A steel bulkhead at the back of a robot carries a fan and three hand controls. Design the cover over it.

Datum: the fan's centre on the bulkhead's rear face, seen from behind. The fan is 60 mm and blows outward. Controls sit 72 left, at 8 below and 30 above, and 72 right, 8 below; their rims are 27 in diameter and stand up to 9 proud. Spacers with M4 threads end 8 behind the face, 112 to each side and 10 below.

A collar lies 61 above. The neighbouring shell ends 180 to each side and 49 ahead of the face, and the cover continues its surface: 394 wide, rear corners of 72 radius, 13 behind the face at the top and leaning in 1.5 degrees downward. The deck's underside is 69 below, its edge 2 behind the face. Spacers under it end 14 ahead of the face. The top of a lower cover lies 73 below.

Hands and wet cloths touch it daily. We build 200 a year.

The cover must continue a curved, leaning surface, so it is vacuum formed in ABS in a hollow tool, which sets the outer face. The whole tub is 133 deep and has about 2.15 times the area of its mouth, so a 3 mm wall takes sheet of about 6.5 mm, pushed in by a plug to keep the wall even. The cover is then cut out along the seams, 0.5 short of each seam line.

Six slots of 70 x 5 lie over the fan. Together they open about 2,070 mm², slightly more than the ring that a 60 mm fan blows through, and each is too narrow for a finger.

The two controls on the left share one upright opening of 38 x 76, and the right one has a 38 mm hole. That leaves 5.5 round their rims. The cover stands about 11 behind the bulkhead there, so the controls stay below its surface and don't catch a passing coat.

Two 5.5 holes meet the spacers. At the bottom a flange turns forward under the deck's edge and ends 11 ahead of the face, short of the spacers.

Trimming leaves the cut edges sharp, which would scratch hands and snag cloths, so all of them, round the cover and in its openings, are then broken by 0.3. The model gives this break as a note and doesn't draw it.

The model, in CadQuery:

```python
"""Rear cover. x points backward, y to the right as seen from behind, and z up from the floor; the brief's datum is at (209, 0, 320)."""

import math
import cadquery as cq

SIDES = (-1, 1)

WIDE = {4: 5.5, 5: 6.5, 6: 7}  # in plastic covers and across folds
WALL = 3
EDGE_BREAK = 0.3  # on all cut edges, after trimming; not drawn
REAR, REAR_CORNER = 222, 72
DRAFT, COVER_EDGE = 1.5, 6
SLOPE = math.tan(math.radians(DRAFT))
SKIRT_OPEN_REAR = 198
SHELL_HALF, SHELL_Z, SHELL_TOP, SHELL_GAP = 197, 248, 381, 1.5
SPLIT = 1
COVER_X = 160
COVER_HALF = 180
COVER_SCREWS = [(side * 112, 310) for side in SIDES]
FLOOR_REAR = 206
FAN_Z = 320
CONTROLS_Y = 72
CONTROLS_Z = 331
CONTROLS_PITCH = 38


def plan(z, inset=0):
    """The drafted shell from above, at height z."""
    inset += (SHELL_TOP - z) * SLOPE
    return (
        cq.Sketch()
        .rect(2 * (REAR - inset), 2 * (SHELL_HALF - inset))
        .vertices()
        .fillet(REAR_CORNER - inset)
        .reset()
        .moved(cq.Location(cq.Vector(0, 0, z)))
    )


def shell_body(top, inset=0):
    return (
        cq.Workplane("XY")
        .placeSketch(plan(SHELL_Z + inset, inset), plan(top, inset))
        .loft()
        .faces("<Z")
        .edges()
        .fillet(COVER_EDGE - inset)
    )


def oblong(x0, x1, half, z0, z1):
    """A block between two x and two z, centred across."""
    return cq.Workplane("XY", origin=(x0, -half, z0)).box(x1 - x0, 2 * half, z1 - z0, centered=False)


def rear_wall():
    return cq.Workplane("YZ", origin=(FLOOR_REAR, 0, 0))


shell_opening = oblong(-188, SKIRT_OPEN_REAR, 160, SHELL_Z - 2 * WALL, SHELL_Z + 2 * WALL).edges("|Z").fillet(40)

# From above: the share of the formed tub that becomes the rear cover.
cover_seam = oblong(COVER_X + SPLIT / 2, REAR + 10, COVER_HALF - SPLIT / 2, 0, SHELL_TOP)

shell_vents = rear_wall().center(0, FAN_Z).rarray(1, 12, 1, 6).slot2D(70, 5).extrude(40)

# fuse and main switch share a slot; the charge socket has its own hole
switch_opening = (
    rear_wall().center(-CONTROLS_Y, CONTROLS_Z).slot2D(2 * CONTROLS_PITCH, CONTROLS_PITCH, 90).extrude(40)
)
socket_opening = (
    rear_wall().center(CONTROLS_Y, CONTROLS_Z - CONTROLS_PITCH / 2).circle(CONTROLS_PITCH / 2).extrude(40)
)
screw_holes = rear_wall().pushPoints(COVER_SCREWS).circle(WIDE[4] / 2).extrude(40)

result = (
    shell_body(SHELL_TOP - SHELL_GAP)
    .cut(shell_body(SHELL_TOP + 10, WALL))
    .cut(shell_opening)
    .intersect(cover_seam)
    .cut(shell_vents)
    .cut(switch_opening)
    .cut(socket_opening)
    .cut(screw_holes)
)
```
